Under the deck of a benchtop laboratory machine, the power electronics, about 3.4 kg, need a floor that also closes the base from below. From the middle of its upper face (x right, y rear), cross bars with M4 threads at x = ±113 and ±339 lie on it at y = 0 and ±280; two aprons share the outer rows from beneath. The room ends at x = ±473 and y = ±318. Each unit takes two M4 screws from below, at these offsets from its centre: filter (385, 205), ∓13, ±30.5; relay (385, 85), ∓38, ±38; fuses (297, 85), ∓13, ±15; supplies (50, 160) and (200, 160), ∓25, ±75; four drives at x = -360, -270, -180, -90 and y = 205, ∓25.5, ±47. A 150 x 90 mm circuit board is centred at (-225, 72). Earth leads end at (320, 245) and (±420, -120). Yearly need: 80.

This is a flat plate with many holes, so it is laser-cut from 5052 sheet and not bent. At 2 mm it carries 3.4 kg easily, since the bars hold it along three lines only 280 mm apart. It measures 945 x 580 mm, which covers the outer bars and stops 0.5 mm short of the side limits.

All the units are screwed from below through 4.5 mm holes. The pan can therefore be fitted out on the bench and lifted into the base as one piece. Two screws across the corners are enough for units this light.

The circuit board gets four 4.2 mm holes for pressed-in standoffs, 5 mm in from its edges. Three 4 mm holes take pressed-in earth studs. The sheet stays uncoated, so the studs touch bare metal.

The model, in CadQuery:

```python
"""Pan. Heights count from the bench: the upper face, from whose middle the brief measures, lies at z = 78."""

import cadquery as cq

BOTH = (-1, 1)
CLEARANCE = {2: 2.4, 2.5: 2.9, 2.9: 3.4, 3: 3.4, 3.5: 4, 4: 4.5, 4.2: 4.8, 5: 5.5, 6: 6.6, 12: 13.5}  # ISO 273 medium


def corners(a, b):
    return [(i * a / 2, j * b / 2) for i in BOTH for j in BOTH]


def row(count, pitch, middle=0):
    return [middle + (k - (count - 1) / 2) * pitch for k in range(count)]


DECK_X = 472.5
FRAME_Z = 78
BAR_T = 10
BAR_Y = 280
PAN_T = 2
PAN_Z = FRAME_Z - PAN_T
PAN_SCREWS = [(x, 0) for x in row(4, 226)]
APRON_SCREWS = [(x, y * BAR_Y) for x in row(4, 226) for y in BOTH]
# Each supply, drive or the like on the sheet: its middle, and the spacing of its tapped holes along and across
FILTER, SAFETY_RELAY = ((385, 205), (61, 26)), ((385, 85), (76, 76))
MOTOR_SUPPLY = ((50, 160), (150, 50))
LOGIC_SUPPLY, FUSES = ((200, 160), (150, 50)), ((297, 85), (30, 26))
DRIVES = [((x, 205), (94, 51)) for x in row(4, 90, -225)]
PAN_UNITS = [FILTER, SAFETY_RELAY, FUSES, MOTOR_SUPPLY, LOGIC_SUPPLY, *DRIVES]
BOARD_INSET = 5
MOTION_BOARD, MOTION_AT, EARTH_AT = (150, 90), (-225, 72), (320, 245)
PAN_EARTHS = [(x, -120) for x in row(2, 840)]


def board_holes(size, middle=(0, 0)):
    return [(middle[0] + a, middle[1] + b) for a, b in corners(size[0] - 2 * BOARD_INSET, size[1] - 2 * BOARD_INSET)]


def unit_screws(at, holes):
    """Two, across the corners; the unit's own x points to the front, -y."""
    return [(at[0] + b, at[1] - a) for a, b in corners(*holes)[::3]]


result = (
    cq.Workplane("XY", origin=(0, 0, PAN_Z))
    .box(2 * DECK_X, 2 * BAR_Y + 2 * BAR_T, PAN_T, centered=(True, True, False))
    .edges("|Z")
    .fillet(4)
    .faces(">Z")
    .workplane(origin=(0, 0, FRAME_Z))
    .pushPoints(PAN_SCREWS + [p for unit in PAN_UNITS for p in unit_screws(*unit)] + APRON_SCREWS)
    .hole(CLEARANCE[4])
    .pushPoints(board_holes(MOTION_BOARD, MOTION_AT))
    .hole(4.2)
    .pushPoints([EARTH_AT, *PAN_EARTHS])
    .hole(4)
)
```
